- Left half of a toy robot's gearbox, which is also the frame that its legs hang on.
- Datum: seam on the robot's middle plane; (y back, z from the floor).
- Crank journal 7.5 mm at (−7, 162).
- Gear pins 2 × 20 mm at (1.06, 153.94), (6.56, 163.47), (1.31, 172.56); gears end 4.5 mm out.
- Motor: 20 × 15 × 25 mm can, upright at y 1.31, face at z 185.76, solder tags on this side at z 208.3.
- Fixed rods: hip 5 mm at (−7, 138), link 4 mm at (8.5, 127).
- Leg-retaining screw at (−7, 151.5), seated 14.2 mm out.
- Circuit board 14 mm out, holes at (10, 177), (2, 201).
- Right half: screws at (−0.5, 130.5), (−9, 181.8), (11.5, 181.8).
- Torso cradle: 4 mm seat at (0, 121.5).
- Battery cover's nut: M2.5, in the torso behind the gearbox, on the middle plane at z 163.5; front face at y 19.3, to be backed so that it stays in its pocket.
- Loads: 4.1 N m bending on the hip rod; 50 N down on top.
- 100,000 a year, greased.

Bending on the hip rod is the hardest load. The two halves hold the rod in seats about 13.4 mm apart, so each takes 4,100/13.4 = 306 N. In a 1.5 mm wall alone the pressure would be about 32 MPa, close to what ABS bears; an inner boss makes the seat 5 mm long, 4.4 mm between its lead-ins, and the pressure falls to about 14 MPa.

Moulded ABS puts all the gear centres in one tool, so their spacing does not depend on assembly. Each gear pin is pressed about 5 mm into a 1.97 mm bore and stands by itself while the gears go on. Small pips outside give these bores their depth without a thicker wall.

The three screw bosses reach 1.2 mm past the seam and serve as dowels for the right half. The motor lies in a fitted box, open by a 14 × 6 mm window for its tags and leads.

Bosses outside carry the board and the retaining screw, and a 4 mm peg sits in the torso's cradle. The box's top, pierced for the motor's end cap, takes the push from above.

CAD program (CadQuery, mm):

```python
"""Gearbox left."""

import math
import cadquery as cq

DRAFT = 1.0
PIN_DRAFT = 0.6
RIB = 1.2
PLAY = 0.2
LEAD_IN = 0.3
PILOT_D = 1.8
BOSS_D, TUBE_D, SPIGOT = 4.8, 7.2, 1.2
HIP_Y = -7
HIP_Z = 138
LINK_BACK = 15.5
LINK_DROP = 11
LINK_Y = HIP_Y + LINK_BACK
LINK_TOP = HIP_Z - LINK_DROP
CRANK_RISE = 24
CRANK_Z = HIP_Z + CRANK_RISE
COVER_SCREW_Z = 163.5
NUT_AF, NUT_H, NUT_SEAT = 5, 2, 21.3  # ISO 4032 M2.5
ROD_D = 5
LINK_ROD_D = 4
ROD_BOSS_WALL = 1.8
PUSH_FIT = 0.04  # of a pin that stands still and is shut in at both ends
MODULE = 0.5
CROWN_TEETH = 28
PINION_TEETH = 10
SECOND_TEETH, THIRD_TEETH, OUTPUT_TEETH = 32, 34, 36
TRAIN_ANGLES = (-45, 60, 120)  # from the crankshaft to the third gear, on to the second, on to the crown
CASE_INNER, CASE_WALL, CASE_PIP = 7.7, 1.5, 11.4
CASE_OUTER = CASE_INNER + CASE_WALL
GEAR_PIN_D = 2
GEAR_BOSS_D = 4.6
GEAR_PIN_FLOOR, GEAR_PIN_GRIP = 10.1, 0.03  # each pin is pressed to this floor
GEAR_END = 4.5
OUTPUT_CLOSER = 0.1  # the last mesh stands closer by the play of its bearings
JOURNAL_D = 7.5
LEVER_FACE = (11.6, 14)
RETAINER_RISE = 13.5
RETAINER_X = LEVER_FACE[1] + PLAY
MOTOR_D = 20
MOTOR_LENGTH = 25
MOTOR_RISE = 13.2
MOTOR_NOSE = (6, 1.6)
MOTOR_CAP = (10, 2)
MOTOR_TAG_BACK = 22.5
MOTOR_WINDOW = (14, 4, 2)
CASE_SCREWS = [(-0.5, 130.5), (-9, 181.8), (11.5, 181.8)]  # their bosses are the halves' dowels
CASE_PEG_Z = 121.5
CASE_PEG_D = 4
CRADLE_X = (9.5, 10.8)
CASE_TAIL = {"front": HIP_Y - 5.5, "rear": LINK_Y + 4.8}  # the faces of the gearbox below its wheels
BOARD_X = 14
BOARD_Y = 2
BOARD_Z = 189.5
BOARD_HOLES = [(8, -12.5), (0, 11.5)]


def tan(angle):
    return math.tan(math.radians(angle))


def rectangle(a0, a1, z0, z1):
    return [(a0, z0), (a1, z0), (a1, z1), (a0, z1)]


def block(outline, inset=0.0):
    """A drafted body that stands on the seam; with inset, the room in it."""
    profile = cq.Workplane("YZ").polyline(outline).close()
    if inset:
        profile = profile.offset2D(-inset)
    return profile.extrude(CASE_OUTER - inset, taper=DRAFT)


def bar(y0, y1, z0, z1, depth):
    """A drafted box from the seam out to a depth, where it has its size."""
    grow = 2 * depth * tan(DRAFT)
    return (
        cq.Workplane("YZ", origin=(0, (y0 + y1) / 2, (z0 + z1) / 2))
        .rect(y1 - y0 + grow, z1 - z0 + grow)
        .extrude(depth, taper=DRAFT)
    )


def turned(profile, y, z):
    """A profile of (radius, along) turned about an axis along X."""
    return (
        cq.Workplane("XY", origin=(0, y, z))
        .polyline([(s, r) for r, s in profile])
        .close()
        .revolve(360, (0, 0, 0), (1, 0, 0))
    )


def post(y, z, diameter, start, end):
    """A round boss from a depth out to the wall; toward the wall it thickens."""
    r = diameter / 2
    return turned([(0, start), (r, start), (r + (end - start) * tan(PIN_DRAFT), end), (0, end)], y, z)


def bore(y, z, diameter, start, end, draft=0.0):
    """A pin's hole from one depth to another, with a lead-in at the first; it has its diameter at the second."""
    r, way = diameter / 2, math.copysign(1, end - start)
    mouth = r + abs(end - start) * tan(draft)
    return turned(
        [
            (0, start - way),
            (mouth + LEAD_IN, start - way),
            (mouth + LEAD_IN, start),
            (mouth, start + way * LEAD_IN),
            (r, end),
            (0, end),
        ],
        y,
        z,
    )


def drum(y, z, radius, end, start=0.0):
    return turned([(0, start), (radius, start), (radius - (end - start) * tan(DRAFT), end), (0, end)], y, z)


def next_centre(centre, teeth, angle, closer=0.0):
    reach = MODULE * (teeth + PINION_TEETH) / 2 - closer
    return (
        centre[0] + reach * math.cos(math.radians(angle)),
        centre[1] + reach * math.sin(math.radians(angle)),
    )


CRANK_AT = (HIP_Y, CRANK_Z)
THIRD_AT = next_centre(CRANK_AT, OUTPUT_TEETH, TRAIN_ANGLES[0], OUTPUT_CLOSER)
SECOND_AT = next_centre(THIRD_AT, THIRD_TEETH, TRAIN_ANGLES[1])
CROWN_AT = next_centre(SECOND_AT, SECOND_TEETH, TRAIN_ANGLES[2])
GEARS_AT = [CROWN_AT, SECOND_AT, THIRD_AT]
MOTOR_Y, MOTOR_Z = CROWN_AT[0], CROWN_AT[1] + MOTOR_RISE
MOTOR_BOX = MOTOR_D / 2 + CASE_WALL + 0.15
CASE_TOP = MOTOR_Z + MOTOR_LENGTH + CASE_WALL + 0.15


def lobe_radius(teeth):
    """The outside of the gearbox round a wheel."""
    return MODULE * teeth / 2 + 1 + CASE_WALL


def case_form(inset=0.0):
    front, rear = CASE_TAIL.values()
    tail = [
        (front, CRANK_Z),
        (front, HIP_Z - 2),
        (-4, CASE_PEG_Z - 2.7),
        (4, CASE_PEG_Z - 2.7),
        (rear, LINK_TOP - 2.8),
        (rear, CRANK_Z),
    ]
    neck = rectangle(MOTOR_Y - MOTOR_BOX, MOTOR_Y + MOTOR_BOX, CRANK_Z, MOTOR_Z - 0.15)
    cradle = rectangle(MOTOR_Y - MOTOR_BOX, MOTOR_Y + MOTOR_BOX, MOTOR_Z - CASE_WALL - 0.15, CASE_TOP)
    wheels = (
        (CRANK_AT, OUTPUT_TEETH),
        (THIRD_AT, THIRD_TEETH),
        (SECOND_AT, SECOND_TEETH),
        (CROWN_AT, CROWN_TEETH + 3),
    )
    form = block(tail, inset)
    for at, teeth in wheels:
        form = form.union(drum(*at, lobe_radius(teeth) - inset, CASE_OUTER - inset))
    return form.union(block(neck, inset)).union(block(cradle, inset))


rods = ((HIP_Y, HIP_Z, ROD_D), (LINK_Y, LINK_TOP, LINK_ROD_D))
retainer = (HIP_Y, HIP_Z + RETAINER_RISE)
gear_face = GEAR_END + PLAY

# The outside
case = case_form()
for at in GEARS_AT:
    case = case.union(drum(*at, GEAR_BOSS_D / 2, CASE_PIP, CASE_INNER))
case = case.union(drum(0, CASE_PEG_Z, CASE_PEG_D / 2, CRADLE_X[1] + PLAY, CASE_INNER))
case = case.union(drum(*retainer, BOSS_D / 2, RETAINER_X, CASE_INNER))
for y, z in CASE_SCREWS:
    case = case.union(drum(y, z, TUBE_D / 2 + PLAY, CASE_OUTER))
for z in (COVER_SCREW_Z + 1.7, COVER_SCREW_Z - 1.7 - RIB):  # they back the cover's nut
    case = case.union(bar(SECOND_AT[0], NUT_SEAT - NUT_H - 0.5, z, z + RIB, NUT_AF / 2))

# The room in it, and the bosses that stand there
case = case.cut(case_form(CASE_WALL))
for y, z in CASE_SCREWS:
    case = case.union(post(y, z, BOSS_D, -SPIGOT, CASE_INNER + 0.5))
for d, z in ((MOTOR_NOSE[0], MOTOR_Z - 3), (MOTOR_CAP[0], MOTOR_Z + MOTOR_LENGTH - 1)):
    case = case.cut(cq.Workplane("XY", origin=(0, MOTOR_Y, z)).circle(d / 2 + 0.05).extrude(4))
for y, z, d in rods:
    case = case.union(post(y, z, d + 2 * ROD_BOSS_WALL, CASE_INNER - 3.5, CASE_INNER + 0.5))
for at in GEARS_AT:
    case = case.union(post(*at, GEAR_BOSS_D, gear_face, CASE_INNER + 0.5))

# The left half is open round the motor's tags, for their solder, leads and plug
wide, below, above = MOTOR_WINDOW
tags_z = MOTOR_Z + MOTOR_TAG_BACK
case = case.cut(
    bar(MOTOR_Y - wide / 2, MOTOR_Y + wide / 2, tags_z - below, tags_z + above, CASE_OUTER + 0.5)
)

# Holes for screws, pins and rods, and the board's posts
for y, z in CASE_SCREWS:
    case = case.cut(bore(y, z, PILOT_D - 0.06, -SPIGOT, CASE_INNER, PIN_DRAFT))
for at in GEARS_AT:
    case = case.cut(bore(*at, GEAR_PIN_D - GEAR_PIN_GRIP, gear_face, GEAR_PIN_FLOOR))
for y, z in BOARD_HOLES:
    case = case.union(drum(BOARD_Y + y, BOARD_Z + z, BOSS_D / 2, BOARD_X, CASE_INNER + 0.5))
    case = case.cut(bore(BOARD_Y + y, BOARD_Z + z, PILOT_D, BOARD_X, CASE_INNER + 0.9, PIN_DRAFT))
case = case.cut(bore(*retainer, PILOT_D - 0.06, RETAINER_X, CASE_INNER - 0.5, PIN_DRAFT))
for y, z, d in rods:
    for start in (CASE_OUTER, CASE_INNER - 3.5):
        case = case.cut(bore(y, z, d + PUSH_FIT, start, CASE_OUTER - CASE_WALL / 2, PIN_DRAFT))
case = case.cut(bore(*CRANK_AT, JOURNAL_D + PLAY, CASE_OUTER, 2))

result = case
```
